When a clamp's arm closes with no work in it, a flat face on the 15.5 mm thick arm lands on this fixed piece, up to a million times, with at most 0.2 J from the arm and its 2 kg pad. It spans two ears 16 mm apart and should tie them together: measured from the mid-plane, the far ear begins at 8 mm with a reamed 9.525 mm hole 6.3 mm long, and the near ear begins at 8 mm with an 11.112 mm seat 3 mm deep. A 5/16-18 bolt, 12.7 mm long, enters through the near ear from a seat 14.3 mm out; nothing may stand beyond the far ear, and 2,000 are needed a year.

A round stop presents the same surface whichever way it is turned, so it needs no setting. It is turned from 16MnCr5. The body is case-hardened against wear, and all the fitting diameters are ground in one holding.

The body is 15.875 mm in diameter and 16 mm long, and its end faces bear on both ears. On the far side a 9.555 mm pin presses 0.03 mm tight into the reamed hole. It is 6 mm long and ends inside the ear, so nothing stands out behind.

On the near side an 11.07 mm spigot slips into its seat. It is 2.7 mm long against a depth of 3 mm, so the ear closes on the body and not on the spigot's end.

The bolt pulls that ear home. It passes 3.3 mm of ear and the 0.3 mm gap, and enters 9.1 mm of thread; the thread is 11.3 mm deep, so the bolt can't bottom.

The part in FreeCAD (millimetres):

```python
"""Stop. The shut arm bears on it. Its pin is pressed into the far ear and the ear bolt draws its spigot into the near one, so it ties the ears and needs no setting."""

import math
import FreeCAD as App
import Part
from FreeCAD import Vector

LEAD_IN = 0.4  # chamfer on bores and shaft ends
RUN = 0.04  # running play, off the shaft
PRESS = 0.03  # interference, on the shaft
DRILL_POINT = 140
BOLT_D = 7.938
BOLT_DRILL = 6.6
GAP = 16
STOP_D = 15.875
STOP_SEAT_D, STOP_SPIGOT_L, STOP_PIN_D, STOP_PIN_L = 11.112, 2.7, 9.525, 6  # in the near ear and in the far one
STOP_TAP_L, STOP_DRILL_L = 11.3, 13.5
UP = Vector(0, 0, 1)
DOWN = Vector(0, 0, -1)


def half_section(*points):
    """Half the section of a round piece, as (radius, z) points, to be revolved about Z."""
    corners = [Vector(r, 0, z) for r, z in points]
    return Part.Face(Part.makePolygon(corners + corners[:1]))


def point_length(d):
    return d / 2 / math.tan(math.radians(DRILL_POINT / 2))


def drilled(d, depth):
    """What a drill takes, down from z = 0."""
    section = half_section((0, 0), (d / 2, 0), (d / 2, -depth), (0, -depth - point_length(d)))
    return section.revolve(Vector(0, 0, 0), UP, 360)


def mouthed(d, depth):
    """A flat-bottomed bore or a thread with its chamfer, down from z = 0."""
    section = half_section((0, 0), (d / 2 + LEAD_IN, 0), (d / 2, -LEAD_IN), (d / 2, -depth), (0, -depth))
    return section.revolve(Vector(0, 0, 0), UP, 360)


def rims(part, d):
    """The circular edges of that diameter."""
    return [e for e in part.Edges if isinstance(e.Curve, Part.Circle) and abs(e.Curve.Radius - d / 2) < 1e-4]


top = GAP / 2 + STOP_SPIGOT_L
bottom = -GAP / 2 - STOP_PIN_L

stop = Part.makeCylinder(STOP_D / 2, GAP, Vector(0, 0, -GAP / 2))
stop = stop.fuse(Part.makeCylinder((STOP_SEAT_D - RUN) / 2, top, Vector(0, 0, 0), UP))
stop = stop.fuse(Part.makeCylinder((STOP_PIN_D + PRESS) / 2, -bottom, Vector(0, 0, 0), DOWN))
stop = stop.removeSplitter()

ends = [e for e in stop.Edges if min(abs(e.CenterOfMass.z - top), abs(e.CenterOfMass.z - bottom)) < 1e-4]
stop = stop.makeChamfer(LEAD_IN, rims(stop, STOP_D) + ends)

stop = stop.cut(mouthed(BOLT_D, STOP_TAP_L).translated(Vector(0, 0, top)))
stop = stop.cut(drilled(BOLT_DRILL, STOP_DRILL_L).translated(Vector(0, 0, top)))

result = stop.removeSplitter()
Part.show(result)
```
